The last link of a 10 kg robot arm joins the wrist to the tool and houses a small circuit board. Heights count from its wrist-side face.

- Wrist: a spigot 85.94 mm in diameter enters by 9 mm. It has fifteen M3 threads and one 4 mm dowel hole, 22.5° apart, all at height 4. A cover ring 8 mm wide and 1.5 mm deep hides them.
- The neighbouring link is 100 mm in diameter.
- Tool face: ISO 9409-1-50-4-M6, at most 100 mm up.
- Inside: a cable coil 81 mm across, up to height 49; beyond it a 46 mm board on three M2.5 spacers, 6 mm long, on a 38 mm circle.
- In the side: a socket and a push button, both M12 × 1 with heads of up to 16 mm, reached by hand. Behind the heads they are 11 mm long. On the socket's side the coil keeps within 30 mm of the axis.
- Load: 100 N at the tool face, 70 Nm of twist.
- Spatter and dust, IP54. 300 a year.

Nearly every surface here is round and must run true to the wrist, so the link is turned from 6061-T6 bar and then drilled. A casting would need the same faces turned again.

The cable coil sets the inside at 82 mm diameter. With the 100 mm outside, that leaves a 9 mm wall, enough for the two M12 × 1 threads. Each has a 17 mm recess, 1 mm deep, as a flat seat for its head. Below it 8 mm of wall is left, so both bodies stand 3 mm into the room: the socket at height 36, where the coil keeps inward, and the button at height 56, beyond the coil.

The inner floor lies at 63 mm, so the board on its spacers clears the coil. The tool face is at 86 mm. Between them 23 mm of metal takes the M6 threads, 12 mm deep and blind, so no dust enters through them.

At the wrist end a socket 86 mm wide and 9 mm deep takes the spigot. Its 5.5 mm wall holds fifteen countersunk holes and the dowel's hole. Twist loads each screw with 70 / (0.043 × 15) = 109 N.

The part in CadQuery (millimetres):

```python
"""Tool end."""

import math
import cadquery as cq

LEAD_IN = 0.5
PIN_D = 4

R = 50  # housing
RING_W = 8
RING_T = 1.5  # depth of the ring's step
SPIGOT = 43
COUNT = 16  # places round a seam: one for the dowel, the others for radial screws
RADIAL_SCREW = 3
SOCKET = RING_W + 1

TOOL_BODY, TOOL_L, TOOL_FLOOR, TOOL_ROOM = 68, 86, 63, 41
ISO_R, ISO_PILOT_R, ISO_BOLT_R, ISO_PIN, PIN_DEPTH = 31.5, 15.75, 25, 6, 6.2
TOOL_SOCKET, TOOL_BUTTON = (84, 36), (22, 56)  # angle, height
TOOL_SPACER_R = 19
TOOL_SPACER_ANGLES = (60, 180, 300)
ISO_ANGLES = (45, 135, 225, 315)
UP, DOWN = (0, 0, 1), (0, 0, -1)

PITCH = {2.5: 0.45, 6: 1}
DRILL_POINT = 0.3  # of the diameter, at 118 degrees
OVER = 0.3


def polar(r, angle, z=0):
    return (r * math.cos(math.radians(angle)), r * math.sin(math.radians(angle)), z)


def facing(at, out):
    """A frame at that place, with z pointing out."""
    return cq.Plane(at, normal=out).location


def turn(profile):
    """Revolves (radius, height) points about z."""
    return cq.Workplane("XZ").polyline(profile).close().revolve(360, (0, 0, 0), (0, 1, 0))


def drill(body, places, profile):
    """Cuts holes of one size."""
    tool = turn([(0, -OVER), *profile]).val()
    return body.cut(cq.Workplane(obj=cq.Compound.makeCompound([tool.moved(p) for p in places])))


def blind(d, depth, core, drilled):
    return [(d / 2, -OVER), (d / 2, depth), (core / 2, depth), (core / 2, drilled), (0, drilled + DRILL_POINT * core)]


def tapped(d, depth):
    return blind(d, depth, d - PITCH[d], depth + 2 * PITCH[d])


def through(d, depth, *mouth):
    return [*(mouth or [(d / 2, -OVER)]), (d / 2, depth + OVER), (0, depth + OVER)]


result = turn([
    (SPIGOT + LEAD_IN, 0), (R - RING_T, 0), (R - RING_T, RING_W), (R, RING_W),
    (R, TOOL_BODY - 3), (R - 3, TOOL_BODY), (ISO_R + 4, TOOL_BODY + 2), (ISO_R, TOOL_BODY + 6),
    (ISO_R, TOOL_L - LEAD_IN), (ISO_R - LEAD_IN, TOOL_L), (ISO_PILOT_R + LEAD_IN, TOOL_L),
    (ISO_PILOT_R, TOOL_L - LEAD_IN), (ISO_PILOT_R, TOOL_L - 6), (0, TOOL_L - 6),
    (0, TOOL_FLOOR), (TOOL_ROOM, TOOL_FLOOR), (TOOL_ROOM, SOCKET), (SPIGOT, SOCKET), (SPIGOT, LEAD_IN),
])

# ISO flange: bolts and pin
result = drill(result, [facing(polar(ISO_BOLT_R, a, TOOL_L), DOWN) for a in ISO_ANGLES], tapped(6, 12))
result = drill(result, [facing(polar(ISO_BOLT_R, 90, TOOL_L), DOWN)],
               blind(ISO_PIN, PIN_DEPTH, ISO_PIN - 0.2, PIN_DEPTH + 1))

# taps for the board's spacers
result = drill(result, [facing(polar(TOOL_SPACER_R, a, TOOL_FLOOR), UP) for a in TOOL_SPACER_ANGLES], tapped(2.5, 6.5))

# ports for the socket and the button, counterbored
result = drill(result, [facing(polar(R, a, z), polar(-1, a)) for a, z in (TOOL_SOCKET, TOOL_BUTTON)],
               through(12, R - TOOL_ROOM + 0.5, (17 / 2, -OVER), (17 / 2, 1), (12 / 2, 1)))

# The screws draw the socket onto its spigot, where it holds by friction.
seam_r = R - RING_T
screw_d = RADIAL_SCREW + 0.2
countersink = 2.25 * RADIAL_SCREW
seam = [facing(polar(seam_r, k * 360 / COUNT, RING_W / 2), polar(-1, k * 360 / COUNT)) for k in range(COUNT)]
result = drill(result, seam[1:],
               through(screw_d, seam_r - SPIGOT,
                       (countersink / 2 + OVER, -OVER), (screw_d / 2, (countersink - screw_d) / 2)))

# the clocking dowel
result = drill(result, seam[:1], through(PIN_D + 0.1, seam_r - SPIGOT))
```
